An air cylinder's piston needs a soft stop on each face: two a cylinder, 6,000 a year, all alike.

Heights are from the floor of the piston's recess.
- Recess: 62 mm diameter, 2.5 deep, with a 63.6 mm undercut from 0 to 1.
- On one face a spring passes through the floor in a hole that opens to 43.5 mm diameter. Keep clear of it.
- The piston must stop with the flat end cover at 3.5. That cover is flat from 44 to 70 mm diameter.
- Load: 4.9 kN held at the end of the stroke, plus up to 0.74 J on landing.
- With the piston at rest on its stop, air arriving from outside the ring must reach the piston's middle.
- Fitted by hand with no glue or screws. -20 to 80 °C, greasy air.

A part that snaps into an undercut and takes blows wants polyurethane, and 6,000 a year justify a mould.

The ring has a 46 mm bore, clear of the spring's hole. A bead at its back, 63.2 mm across and 0.9 mm high, springs into the undercut and is held by 0.6 mm a side. Above the bead the body starts at 62.3 mm, so the recess grips it.

The base fills the recess to 2.5 mm. Eight pads rise 1 mm above it to the stopping height. Between them run gaps 5 mm wide, through which air reaches the middle of the piston while the pads rest on the cover.

At their tops the pads offer about 970 mm², so 4.9 kN presses on them with 5 MPa. Their outer sides and the walls of the gaps lean 10°, and the bore 3°, to leave the mould easily. The back is flat, and takes both the mould's parting line and the gate.

CAD program (FreeCAD, mm):

```python
"""Cushion. Drawn free: its bead snaps into the piston's recess, which grips it. Air reaches the piston's middle through the gaps between its pads."""

from math import radians, tan
import FreeCAD as App
import Part
from FreeCAD import Vector

CUSHION_D, CUSHION_BORE, CUSHION_BASE, CUSHION_PRESS = 62, 46, 2.5, 0.3
BEAD_D = 63.2
BEAD_H = 0.9
PAD_H, PAD_COUNT, PAD_GAP, PAD_DRAFT = 1, 8, 5, 10


def section(outline):
    """Half section through the Z axis, from (radius, z) corners."""
    points = [Vector(r, 0, z) for r, z in outline]
    return Part.Face(Part.makePolygon(points + points[:1]))


def gap_outline(z, grow):
    """Outline of the gap on +x at height z, each side moved out by grow."""
    x1, x2 = CUSHION_D / 4 - grow, CUSHION_D * 3 / 4 + grow
    y = PAD_GAP / 2 + grow
    return Part.makePolygon([Vector(x1, -y, z), Vector(x2, -y, z), Vector(x2, y, z),
                             Vector(x1, y, z), Vector(x1, -y, z)])


top, lean = CUSHION_BASE + PAD_H, PAD_H * tan(radians(PAD_DRAFT))
cushion = section([(CUSHION_BORE / 2, 0), (BEAD_D / 2, 0), (BEAD_D / 2, BEAD_H), ((CUSHION_D + CUSHION_PRESS) / 2, BEAD_H),
                   (CUSHION_D / 2, CUSHION_BASE), (CUSHION_D / 2 - lean, top), (CUSHION_BORE / 2 + lean, top)])
cushion = cushion.revolve(Vector(0, 0, 0), Vector(0, 0, 1), 360)

gap = Part.makeLoft([gap_outline(CUSHION_BASE, 0), gap_outline(top, lean)], True, True)
cushion = cushion.cut([gap.rotated(Vector(0, 0, 0), Vector(0, 0, 1), i * 360 / PAD_COUNT)
                       for i in range(PAD_COUNT)])

result = cushion
Part.show(result)
```
